Once a changeover switch's drive is assembled, its left side and underside are closed by a part brought up from below; 3,000 a year, for indoor cabinets, with no load but handling. From the shaft's axis and the box's back, in mm, it lies between a rear wall ending at 2.5 and a front panel starting at 200.5, with its left side between x −46 and −42.5, under a cover at y 90.5. Through that side pass two moving sliders, 4 thick, at depths 49 and 151, y −16 to 18, and a fixed plate at 131.5 to 134, y −50 to 70; the frame's underside at y −78.5 takes M4 screws at x 10.5 and 55.5, depth 12, and x −10 and 49.5, depth 188, and carries an 8 wide screw head at (22, 192) and an earth lug at (33, 12), while the cover's right wall, inner face at x 84, brings M4 screws at y −58, depths 54 and 154.

Everything that crosses the left side is already in place when this part arrives from below, so its three slots are open at the top. They are 6 mm wide for the 4 mm sliders, which leaves 1 mm a side and lets them move without touching, and 4.5 mm for the fixed plate.

The tray is laser cut from 1.5 mm DC01, folded into a tall left wall, a floor and a 30 mm right lip, and powder coated with bare screw seats for earthing. It is 197.6 mm long, 0.2 mm short of the panels at each end.

The lip lies inside the cover's wall and has holes for two clinch nuts, as 1.5 mm of steel would hold only two turns of an M4 thread. In the floor, an 11 mm hole clears the screw head, and an 18 mm wide notch, open at the back, leaves the earth lug accessible with the tray fitted.

CAD program (CadQuery, mm):

```python
"""Drive tray. X and Y run from the shaft's axis; Z is the depth from the switch's mounting face, 16 behind the box's back."""

import cadquery as cq

PLAY = 0.2  # a side, on moulded and laser-cut faces
CLEAR = {3: 3.2, 4: 4.5, 5: 5.5, 6: 6.6}  # ISO 273 clearance holes
PLATE = 2.5  # brackets and frame plates
LEVER = 4  # sliders, cranks, forks, lock bolt and lock disc
SKIN = 1.5  # drive covers
DECK_PITCH = 102
REAR = 48  # depth of the back of deck I
FRONT = REAR + DECK_PITCH  # the same of deck II
DECKS = [(REAR, 1), (FRONT, -1)]  # backs of the two switching decks, one to each slider; the second figures are not used here
BASE_DEPTH = 58
COVER_DEPTH = 10
COVER_SEAT = FRONT + BASE_DEPTH
FLANGE_HALF = 60
CONTACT_PLANE = 38
CARRIER_DEPTH = 17
SHAFT_Y = -10
BOX_LEFT, BOX_RIGHT, BOX_BOTTOM, BOX_TOP = -45.5, 85.5, -80, 92
BOX_BACK, BOX_FRONT = 16, COVER_SEAT + COVER_DEPTH
MIDDLE_PLATE = FRONT - PLATE
REAR_SCREWS = [(10.5, 28), (55.5, 28)]  # X and depth
FRONT_SCREWS = [(-10, 204), (49.5, 204)]
BOND_SCREW = (22, 208)  # below: holds and earths the drive front
DIMPLE_HOLE = 11
CLINCH_M4 = 5.4
SIDE_SCREWS = [(-58, 70), (-58, 170)]  # Y and depth
EARTH = (33, 28)
SHAFT = 16
SLIDER_PLANE = CONTACT_PLANE - CARRIER_DEPTH - LEVER
SLIDER_RIM = 8


def block(x0, x1, y0, y1, z0, z1):
    """A box between its limits along X, Y and Z."""
    return cq.Workplane("XY").box(x1 - x0, y1 - y0, z1 - z0, centered=False).translate((x0, y0, z0))


right = BOX_RIGHT - SKIN  # outside of the lip
top = BOX_TOP - SKIN - PLAY
back, front = BOX_BACK + PLATE + PLAY, BOX_FRONT - SKIN - PLAY

# Folded sheet: a high side, the bottom and a low lip
inside = block(BOX_LEFT + SKIN, right - SKIN, BOX_BOTTOM + SKIN, top + 10, back - 1, front + 1)
tray = (
    block(BOX_LEFT, right, BOX_BOTTOM, top, back, front)
    .edges("|Z and <Y").fillet(2 * SKIN)
    .cut(inside.edges("|Z and <Y").fillet(SKIN))
    .cut(block(right - 2 * SKIN, right + 1, SIDE_SCREWS[0][0] + 8, top + 1, back - 1, front + 1))
)

# Slots for the sliders and the middle plate's tab
slots = [
    (-SHAFT / 2 - SLIDER_RIM - 2, depth + SLIDER_PLANE - 1, depth + SLIDER_PLANE + LEVER + 1)
    for depth, _ in DECKS
]
slots.append((-FLANGE_HALF - SHAFT_Y - 1, MIDDLE_PLATE - 1, FRONT + 1))
for y, z0, z1 in slots:
    slot = block(BOX_LEFT - 1, BOX_LEFT + SKIN + 1, y, BOX_TOP + 2, z0, z1)
    tray = tray.cut(slot.edges("|X").fillet(1))

# Screw holes and the earth opening in the bottom
below = cq.Workplane("XZ", origin=(0, BOX_BOTTOM, 0))
tray = tray.cut(below.pushPoints(REAR_SCREWS + FRONT_SCREWS).circle(CLEAR[4] / 2).extrude(-7))
tray = tray.cut(below.pushPoints([BOND_SCREW]).circle(DIMPLE_HOLE / 2).extrude(-7))
opening = block(EARTH[0] - 9, EARTH[0] + 9, BOX_BOTTOM - 1, BOX_BOTTOM + SKIN + 1, 0, EARTH[1] + 9)
tray = tray.cut(opening.edges("|Y").fillet(3))

# Clinch nuts in the lip
tray = tray.cut(
    cq.Workplane("YZ", origin=(right - 1.5 * SKIN, 0, 0))
    .pushPoints(SIDE_SCREWS)
    .circle(CLINCH_M4 / 2)
    .extrude(2 * SKIN)
)

result = tray
```
